This shaft turns the rotor in a small chamber where two foam liquids are mixed.

Datum: z = 0 at the joint between the head's lower and upper housings, z up, in mm.
- Two 608 bearings (8 bore) fill z = -2 to 12. A loose 6 mm spacer follows, then an 8 bore clamp coupling from 18. The motor's shaft ends at 38.
- A PTFE seal, 8 bore, runs at z = -38 to -31. The housing's bore is 17 from -2 to -8, and 9 from there to the seal. Below the seal a bush of 8.1 bore fills -41 to -38.
- Rotor: flat top at z = -42, M6 thread 13 deep, unscrewed daily by its flats.
- A 3.4 hole enters the housing from one side at z = -26. A pin through it must hold the shaft meanwhile.
- 3000 rpm, clockwise from above; 0.64 N m, 1.9 at peak. Liquid at 20 bar pushes the shaft upward.
- Polyol, isocyanate and flushing solvent.

The seal decides the material. It rubs at 1.26 m/s in reactive liquid, so the shaft needs a hard, ground surface that doesn't rust. 420 stainless can be hardened there.

The shaft is turned from bar, 85 mm long and 8 mm in diameter for nearly all of it, so that bearings, seal and coupling share one ground size. An 11 mm collar from z = -5 to -2 sits under the lower bearing. It takes the upward push, 2 MPa on 50 mm² or 100 N.

Below, an M6 thread enters the rotor, whose top closes on a shoulder at z = -42. A right-hand thread tightens in this direction of turning. A 3.2 mm cross hole lines up with the housing's, for the pin.

The weakest section is the 4.6 mm relief above the thread: about 100 MPa in shear at peak torque. The top ends at z = 33, which puts 15 mm in the coupling and leaves 5 mm to the motor.

The part in CadQuery (millimetres):

```python
"""Mixer shaft."""

import cadquery as cq

MIX_H = 57
DRAIN_Z = -26
CHAMBER_H = 16
ROOF_Z = CHAMBER_H - MIX_H
ROTOR_Z = ROOF_Z - 1

thread = [(0, ROTOR_Z - 10), (2.3, ROTOR_Z - 10), (3, ROTOR_Z - 9.3), (3, ROTOR_Z - 2), (2.3, ROTOR_Z - 2), (2.3, ROTOR_Z)]
piece = (
    cq.Workplane("XZ")
    .polyline([*thread, (3.6, ROTOR_Z), (4, ROTOR_Z + 0.8), (4, -5), (5.5, -5), (5.5, -2), (4, -2), (4, 32.5), (3.5, 33), (0, 33)])
    .close()
    .revolve(360, (0, 0), (0, 1))
    .cut(cq.Workplane("YZ", origin=(0, 0, DRAIN_Z)).circle(3.2 / 2).extrude(5, both=True))
)

result = piece
```
